- Job: keep a gas tank in a re-entry capsule from sliding along its own axis. One stands at each end of each of two tanks.
- Datum: the centre of the tank's end dome; "out" is along the tank's axis.
- Tank: 46 kg, dome radius 212.5 mm. At one end of each tank a boss of 50 mm diameter sits on the axis, from the dome to 242 mm out, and must stay free.
- Pad: a silicone strip, 6 mm thick and 25 mm wide, is bonded between stop and dome and squeezed by 0.4 mm. It covers 18° to 68° below the axis.
- Deck: a flat 20 mm plate, 230 mm below the axis, reachable from its far side.
- Room: up to 300 mm out.
- Load: 9 g along the axis, 4.1 kN, all on one stop.
- Vacuum in orbit, then sea air after landing.
- Four a year.

The stop must turn a 4.1 kN push, high above the deck, into a foot. A flat profile does that, so I rout it from 25 mm 6061-T6 plate, as wide as the pad.

The cup has a radius of 212.5 − 0.4 + 6 = 218.1 mm. The stop ends 170 mm above the deck, which leaves 35 mm under the boss. Its back slopes from 260 mm out at the foot to 232 mm at the top, where 22 mm of metal remains beside the cup.

The worst push comes at the pad's upper end, 18° below the axis. It tips the stop about its outer toe with 4.06 × (230 − 260 tan 18°) = 590 N·m. Two M8 screws come up through the deck at 140 and 235 mm. The inner one has a 120 mm lever and sees at most 4.9 kN. Bending in the upright stays under 20 MPa. The threads are 18 mm deep and blind.

CAD program (FreeCAD, mm):

```python
"""Tank stop. Cups the tank's dome, and takes its 4 kN along the axis at 9 g.

The origin lies on the deck, 230 mm under the centre of the tank's end dome; x points out along the tank's axis, y from the deck toward the tank.
"""

import FreeCAD as App
import Part
from FreeCAD import Vector

LEDGE_Z = (220, 240)
TANK_D = 425
TANK_Z = 450
CRADLE_T = 25
STOP_X, STOP_TOP, STOP_SCREWS = (70, 260), (232, 170), (140, 235)  # a stop under each end of each tank: x out from the middle of that end's dome, heights from the deck
PAD_T = 6
PAD_SQUEEZE = 0.4

PITCH = {3: 0.5, 4: 0.7, 5: 0.8, 6: 1, 8: 1.25, 10: 1.5}


def tapped(at, way, size, depth):
    """A blind tapped hole with its mouth at a place, and way pointing out of the metal."""
    pitch = PITCH[size]
    drilled = depth + 3 * pitch
    start = at + way
    thread = Part.makeCylinder(size / 2, 1 + depth, start, -way)
    core = Part.makeCylinder((size - pitch) / 2, 1 + drilled, start, -way)
    return thread.fuse(core)


PAD_R = TANK_D / 2 - PAD_SQUEEZE + PAD_T


def stop_holes():
    return [tapped(Vector(x, 0, 0), Vector(0, -1, 0), 8, 18) for x in STOP_SCREWS]


z = -CRADLE_T / 2
profile = Part.makePolygon([
    Vector(STOP_X[0], 0, z),
    Vector(STOP_X[1], 0, z),
    Vector(STOP_TOP[0], STOP_TOP[1], z),
    Vector(STOP_X[0], STOP_TOP[1], z),
    Vector(STOP_X[0], 0, z),
])
stop = Part.Face(profile).extrude(Vector(0, 0, CRADLE_T))
stop = stop.cut(Part.makeCylinder(PAD_R, CRADLE_T + 2, Vector(0, TANK_Z - LEDGE_Z[0], z - 1)))
for hole in stop_holes():
    stop = stop.cut(hole)

result = stop.removeSplitter()
Part.show(result)
```
